The soft PTFE head of a photoresist pump, 78 mm square, needs a firm back that takes eight M3 screws of 330 N each, evenly spaced on a 75 mm circle from 22.5° off its horizontal centre line, and 1,000 of these backs are wanted a year. With the centre of the head's back face as datum, a 23 mm square valve stands in the same plane, centred 51 mm to the right and 26 mm up, and is held by four M2.5 screws of 100 N at 18 mm pitch; its stub plugs into the head and must stay level with its socket. A hexagonal inlet fitting, 12.7 mm across flats, projects from the head's right edge 26 mm below centre, with one flat 0.15 mm in front of the datum plane, and must not unscrew, while a pressure cell at the centre pushes back with 130 N through a disc spring and passes its 6 mm neck to the rear.

PTFE creeps, so threads cut in the head would lose their grip. A sheet of 304 stainless steel takes the screws instead and spreads their load over the back of the head. It is flat, so it is laser-cut, then drilled and tapped in a jig.

At 3 mm thick it gives six turns of M3 thread and more than six of M2.5.

The plate follows the head's outline and grows two ears on the right. The upper one reaches 23.5 mm beyond the head and carries the valve. Head and valve then lie on one face, which sets stub and socket at the same height without adjustment.

The lower ear reaches 4 mm out, behind the inlet fitting. Its face lies 0.15 mm from a flat of the hexagon, so a corner catches on it after a few degrees and the fitting cannot unscrew.

A 7 mm hole lets the cell's neck and leads through, and leaves a ledge for its disc spring.

The part in CadQuery (millimetres):

```python
"""Backing plate. One ear is the base of the filter valve; the other lies against a flat of the nipple, and keeps it from turning.

From the head's centre, x points right and y down; z runs toward the head, whose back face lies at z = BACKING_T.
"""

import cadquery as cq

STEP_R = 2
FILTER_VALVE_GAP = 0.5
VALVE_W = 23
VALVE_SCREW_PITCH = 18
PUMP_W = 78
PUMP_CHAMFER = 5
HEAD_PORT_R = 26
BACKING_T = 3
PUMP_SCREW_R = 37.5
PUMP_SCREW_COUNT = 8
NIPPLE_HEX = 12.7
NIPPLE_HEX_L = 4
CELL_NECK_D = 6


def between(u, v, radius):
    """A rounded plate between two pairs of limits."""
    return (
        cq.Workplane("XY")
        .moveTo(sum(u) / 2, sum(v) / 2)
        .rect(u[1] - u[0], v[1] - v[0])
        .extrude(BACKING_T)
        .edges("|Z")
        .fillet(radius)
    )


valve_x, valve_y = PUMP_W / 2 + FILTER_VALVE_GAP + VALVE_W / 2, -HEAD_PORT_R
root = PUMP_W / 2 - PUMP_CHAMFER

valve_ear = between((root - STEP_R, valve_x + VALVE_W / 2), (-PUMP_W / 2, valve_y + VALVE_W / 2), STEP_R)
nipple_ear = between(
    (root, PUMP_W / 2 + NIPPLE_HEX_L), (HEAD_PORT_R - NIPPLE_HEX / 2, HEAD_PORT_R + NIPPLE_HEX / 2), 1
)

plate = (
    cq.Workplane("XY")
    .rect(PUMP_W, PUMP_W)
    .extrude(BACKING_T)
    .edges("|Z")
    .chamfer(PUMP_CHAMFER)
    .union(valve_ear)
    .union(nipple_ear)
)

screw_holes = (
    cq.Workplane("XY")
    .polarArray(PUMP_SCREW_R, 180 / PUMP_SCREW_COUNT, 360, PUMP_SCREW_COUNT)
    .circle(3 / 2)
    .extrude(BACKING_T)
)
cell_neck = cq.Workplane("XY").circle((CELL_NECK_D + 1) / 2).extrude(BACKING_T)
valve_threads = (
    cq.Workplane("XY", origin=(valve_x, valve_y, 0))
    .rarray(VALVE_SCREW_PITCH, VALVE_SCREW_PITCH, 2, 2)
    .circle(2.5 / 2)
    .extrude(BACKING_T)
)

result = plate.cut(screw_holes).cut(cell_neck).cut(valve_threads)
```
